Charging contacts land on a bus roof, and each contact bar needs a little give of its own. Two of these springs, one 30 mm above the other, carry each bar and keep it upright as it rises.
- One end is clamped to a rocker, the other to the bar's carrier. Both clamps are 30 mm long, with their middles 155 mm apart.
- Each clamp has two fitted bolts with 9 mm shanks, 26 mm apart across the spring.
- The bar weighs about 4 kg with its fittings, and rests flat on a stop.
- The rail pushes it up with 125 N. It should rise by roughly 5 mm, and a stop ends its travel at 13 mm.
- The rail may press up to 240 mm to one side of the springs.
- Rain, salt, 400,000 landings. Yearly need: 2,400.

Between the clamps 125 mm are free, and both ends stay parallel. A strip 50 mm wide and 1.2 mm thick then has a rate of 12EI/L³ = 8.4 N/mm, or 17 N/mm for the pair. Less the bar's 40 N, the rail lifts it by 85 / 17 = 5 mm.

The stress is 3Etδ/L²: about 220 MPa at 5 mm and 570 MPa at the 13 mm stop. Hard-rolled stainless 301 carries that and stands the rain, but salt water that creeps under the clamps can pit it. So the clamped faces must be bedded in jointing compound at assembly. I cut the strip along its rolling direction.

A rail 240 mm off puts 30 Nm of twist on the pair. The width helps there, and the four 9 mm holes are reamed so that the bolts hold the spring square. This twisting is the case I'd still put on a test rig. At this volume laser cutting needs no tool.

The part in CadQuery (millimetres):

```python
"""Leaf spring. It lies on z = 0, and x counts from the rocker's pivot: 230 to the middle of the rocker's clamp, 385 to the middle of the carrier's."""

import cadquery as cq

LEAF_T = 1.2
LEAF_W = 50
LEAF_X = 230
LEAF_PITCH = 26
CLAMP_L = 30
LEAF_FIT = 9
CARRIER_X = 385

result = (
    cq.Workplane("XY", origin=((CARRIER_X + LEAF_X) / 2, 0, 0))
    .box(CARRIER_X - LEAF_X + CLAMP_L, LEAF_W, LEAF_T, centered=(True, True, False))
    .edges("|Z")
    .fillet(3)
    .faces(">Z")
    .workplane(origin=((CARRIER_X + LEAF_X) / 2, 0, 0))
    .rarray(CARRIER_X - LEAF_X, LEAF_PITCH, 2, 2)
    .hole(LEAF_FIT)
)
```
